This piece joins a crawler's track sprocket to the shaft of a hydraulic wheel motor and passes up to 240 N m in both directions. The shaft has a 1:10 taper, 35 mm at its large end and 36 mm long, with a 6 × 6 × 28 key at mid-length, and a nut pulls the piece on with 20 kN through a 46 mm washer; measured outward from the large end, the motor's nose ends 6 mm behind and the middle of the sprocket lies at 28 mm. The sprocket is 15.9 mm thick with a 60 mm bore and six 11 mm holes on a 108 mm circle, the track's guide horns sweep in to a radius of 69 mm, silty water surrounds it all, and 200 pieces are made a year.

The taper carries most of the torque by friction. If it slipped, the key alone would press with 240 N m / 16.6 mm = 14.5 kN on 22 × 2.5 mm, or 263 MPa. S235 would yield there, while C45 bar of this diameter yields at about 275.

The hub is 38 mm long, 2 mm more than the taper, so the washer always pulls on the hub and never bottoms on the shaft.

A flange of 130 mm stays 4 mm inside the horns. It is 15 mm thick, which gives the six M10 screws one and a half diameters of thread. Its face lies 20 mm from the large end, and that puts the sprocket's middle at 28. A spigot of 59.96 mm centres the sprocket, so the screws only clamp.

It is a round piece, turned in two set-ups, with the taper bored from its wide end. The keyway is broached and leaves 10 mm of wall. Paint is masked off the fits.

The part in FreeCAD (millimetres):

```python
"""Sprocket hub."""

import math
import FreeCAD as App
import Part
from FreeCAD import Vector

PLATE_16 = 15.88
LEAD = 0.5  # lead-in chamfer at the wide end of the bore
SLIP = 0.04  # clearance of the spigot in the sprocket's bore, taken off the spigot
KEY_B = 6
KEY_T2 = 2.8
TRACK_Y = 202
TAPER_D, TAPER, TAPER_Y, TAPER_L = 35, 0.1, 174, 36
HUB_L, HUB_D, HUB_FLANGE_D, HUB_FLANGE_T, HUB_PCD, WHEEL_SCREWS = 38, 60, 130, 15, 108, 6
HUB_SEAT = TRACK_Y - PLATE_16 / 2 - TAPER_Y


def sin(angle):
    return math.sin(math.radians(angle))


def cos(angle):
    return math.cos(math.radians(angle))


def on_circle(d, angles):
    """Points on a pitch circle: at the given angles, or so many evenly spaced."""
    angles = [k * 360 / angles for k in range(angles)] if isinstance(angles, int) else angles
    return [(d / 2 * cos(a), d / 2 * sin(a)) for a in angles]


def turned(*corners):
    """The half section of a round piece about Z, through the corners (diameter, z), or (diameter, z, c) where a corner is chamfered."""
    points = [Vector(c[0] / 2, 0, c[1]) for c in corners]
    cut = []
    for k, (corner, p) in enumerate(zip(corners, points)):
        beside = (points[k - 1], points[(k + 1) % len(points)])
        cut += [p + (q - p).normalize() * corner[2] for q in beside] if len(corner) == 3 else [p]
    return Part.Face(Part.makePolygon(cut + cut[:1]))


def taper_d(z):
    return TAPER_D - TAPER * z


HUB_KEYWAY = taper_d(TAPER_L / 2) / 2 + KEY_T2

flange = HUB_SEAT - HUB_FLANGE_T
hub = turned((TAPER_D, 0, LEAD), (HUB_D, 0, 1), (HUB_D, flange), (HUB_FLANGE_D, flange, 1), (HUB_FLANGE_D, HUB_SEAT, 1), (HUB_D - SLIP, HUB_SEAT), (HUB_D - SLIP, HUB_L, 1), (taper_d(HUB_L), HUB_L)).revolve(Vector(0, 0, 0), Vector(0, 0, 1), 360)
for x, y in on_circle(HUB_PCD, WHEEL_SCREWS):
    hub = hub.cut(Part.makeCylinder(10 / 2, HUB_L, Vector(x, y, 0)))
hub = hub.cut(Part.makeBox(HUB_KEYWAY, KEY_B, HUB_L, Vector(0, -KEY_B / 2, 0)))

result = hub
Part.show(result)
```
